A cross-frame is needed about 360 mm from the transom of a small ASA boat hull, to keep its section and tie the keel trunk to two fore-and-aft stringers. Heights are from the base line, widths from the centreline. Inside, the hull is at height 109 at the keel, rises at 10° to 140 at x = 190, then at 2° to the sides, which stand at x = 293 near the bottom and 298 at height 245. The hull may be 0.5 mm out of shape. The trunk is 16 mm wide and reaches 152, with a 6 mm adhesive fillet at its foot. Stringers 8 mm thick stand at x = ±102, with tops at 165; equipment lies across them. Motor leads 7 mm thick cross at x = ±62, height 174; cable lanes at x = ±126 are to stay open, and bilge water must drain past. Foam blocks 153 x 112 mm bear on the forward face at x = ±212, height 200. A skeg knock can push the trunk's top sideways with 550 N. Three are needed a year, for wet outdoor use.

The frame is routed from 4 mm ASA sheet, so it grows with the hull and needs no tool. Its edge stops 1.5 mm short of the shell and trunk; a bead of adhesive fills that gap and absorbs the forming error.

Slots 8.6 mm wide, open upward from height 150, half-lap the stringers with 0.6 mm of play. Their corners are relieved for a 6 mm cutter. The middle stops at 165, level with the stringers and 5.5 mm under the motor leads, while the outer parts rise to 245 to support the sides.

About 11.5 mm of sheet bridges the trunk. If that bridge took the whole 550 N in tension, stress would be 550 / (11.5 × 4) = 12 MPa, against about 40 at yield. Upright slots of 54 x 16 mm keep the cable lanes open, and 7 mm radius limber holes lie each side of the trunk. The 136 x 78 mm windows save weight where the foam stands.

The part in CadQuery (millimetres):

```python
"""Stern frame, lying flat: x is the width from the centreline, y the height from the base line, and z = 0 the forward face."""

import math
import cadquery as cq

DECK_Z = 272
DECK_WIDTH = 670
WALL = 3
GLUE_LINE = 0.1  # between flat faces
SEAL_GAP = 6
FLANGE_Z = DECK_Z - WALL - SEAL_GAP
OVERHANG = 33
SIDE_DRAFT = 3  # for the forming plug
CHINE_Z = DECK_Z - 132
CHINE_R = 10
VEE_Z = CHINE_Z - 37  # where the two bottom planes would meet
DEADRISE = 10
KEEL_R = 200
KEEL_Z = VEE_Z + KEEL_R * (1 / math.cos(math.radians(DEADRISE)) - 1)
KNEE_X, KNEE_R, KNEE_RISE = 190, 300, 2
SKEG_T = 6
TANG_PLAY = 1
TRUNK_TOP = 152  # the closed case round the tang
CORE_T, CHEEK_T = SKEG_T + 2 * TANG_PLAY, 4
TRUNK_FILLET = 6  # of adhesive, round its foot
FRAME_T = 4
STRINGER_T = 8
BOND = 1.5  # the framing is cut back by this much for a bead of gap-filling adhesive, which takes up the shell's 0.5 of forming error
LAP_PLAY = 0.6  # in the half laps, for sheet as sold
LAP_WIDTH = STRINGER_T + LAP_PLAY
TRUNK_SOLE = KEEL_Z + WALL + BOND
LIMBER_R, LIMBER_X = 7, 30
CUTTER_R = 3.2  # inside corners, for a router bit of 6
FRAME_TOP = 245
RAIL_X, RAIL_Z = 102, 165  # the stringers' tops carry the equipment
LAP_Z = 150
LANE_X = 126  # cable windows in the frames
SIDE_FOAM_AT = (212, 200)
CHEEK_X = (CORE_T + CHEEK_T + GLUE_LINE) / 2
TRUNK_HALF = CHEEK_X + CHEEK_T / 2


def sin(angle):
    return math.sin(math.radians(angle))


def cos(angle):
    return math.cos(math.radians(angle))


def tan(angle):
    return math.tan(math.radians(angle))


def rounded_plate(corners):
    """A plate of the frame's thickness, its outline a polygon through (x, y) or (x, y, radius)."""
    points = [c[:2] for c in corners]
    outline = cq.Sketch().polygon([*points, points[0]])
    for x, y, radius in (c for c in corners if len(c) == 3):
        corner = cq.selectors.NearestToPointSelector((x, y, 0))
        outline = outline.reset().vertices(corner).fillet(radius).reset()
    return cq.Workplane("XY").placeSketch(outline).extrude(FRAME_T)


def symmetric(corners):
    """The starboard corners, from the centreline round to it again, followed by their mirror images."""
    return [*corners, *[(-c[0], *c[1:]) for c in reversed(corners) if c[0]]]


def half_beam(z, inset=0):
    """Half the hull's width at height z between its parallel sides, so far inside its skin."""
    return DECK_WIDTH / 2 - OVERHANG - (FLANGE_Z - z) * tan(SIDE_DRAFT) - inset


def bottom_z(x, inset=0):
    """Height of the bottom's flats at x."""
    vee = VEE_Z + inset / cos(DEADRISE) + x * tan(DEADRISE)
    flat = VEE_Z + KNEE_X * tan(DEADRISE) + inset / cos(KNEE_RISE) + (x - KNEE_X) * tan(KNEE_RISE)
    return min(vee, flat)


def bottom_line(inset):
    """Keel and knee of the bottom's section, with their radii."""
    knee = KNEE_X - inset * sin((DEADRISE + KNEE_RISE) / 2)
    return [(0, bottom_z(0, inset), KEEL_R - inset), (knee, bottom_z(knee, inset), KNEE_R + inset)]


def hull_section():
    """All the room that the frame may fill: a bond line short of shell and trunk."""
    inset = WALL + BOND
    chine, sheer = (half_beam(z, inset) for z in (CHINE_Z, FRAME_TOP))
    notch, flare = TRUNK_HALF + BOND, TRUNK_SOLE + TRUNK_FILLET + BOND / 2
    room = rounded_plate(symmetric([*bottom_line(inset), (chine, bottom_z(chine, inset), CHINE_R), (sheer, FRAME_TOP, 5)]))
    trunk = rounded_plate(symmetric([(notch + flare - VEE_Z, VEE_Z), (notch, flare), (notch, TRUNK_TOP + BOND, CUTTER_R)]))
    return room.cut(trunk)


def limber_holes():
    """One on each side of the trunk."""
    return (
        cq.Workplane("XY")
        .pushPoints([(side * LIMBER_X, bottom_z(LIMBER_X, WALL)) for side in (-1, 1)])
        .circle(LIMBER_R)
        .extrude(FRAME_T)
    )


def frame_blank():
    """A frame that follows the hull, with slots, open upward, in which the stringers lie."""
    wide = DECK_WIDTH / 2
    top = [
        (wide, 0),
        (wide, FRAME_TOP),
        (RAIL_X + LAP_WIDTH / 2, FRAME_TOP, 5),
        (RAIL_X + LAP_WIDTH / 2, LAP_Z),
        (HORN_X, LAP_Z),
        (HORN_X, RAIL_Z, 2),
    ]
    reliefs = (
        cq.Workplane("XY")
        .pushPoints([(-RAIL_X, LAP_Z + CUTTER_R), (RAIL_X, LAP_Z + CUTTER_R)])
        .slot2D(LAP_WIDTH + 2 * CUTTER_R, 2 * CUTTER_R)  # corner reliefs
        .extrude(FRAME_T)
    )
    return hull_section().intersect(rounded_plate(symmetric(top))).cut(reliefs)


HORN_X = RAIL_X - LAP_WIDTH / 2


def frame_windows():
    cable = (
        cq.Workplane("XY")
        .pushPoints([(-LANE_X, 208), (LANE_X, 208)])
        .slot2D(54, 16, 90)  # for cables
        .extrude(FRAME_T)
    )
    lightening = (
        cq.Workplane("XY")
        .pushPoints([(-SIDE_FOAM_AT[0], 197), (SIDE_FOAM_AT[0], 197)])
        .rect(136, 78)  # lightening
        .extrude(FRAME_T)
        .edges("|Z")
        .fillet(16)
    )
    return cable.union(lightening)


frame = frame_blank()
for cut in (limber_holes(), frame_windows()):
    frame = frame.cut(cut)

result = frame
```
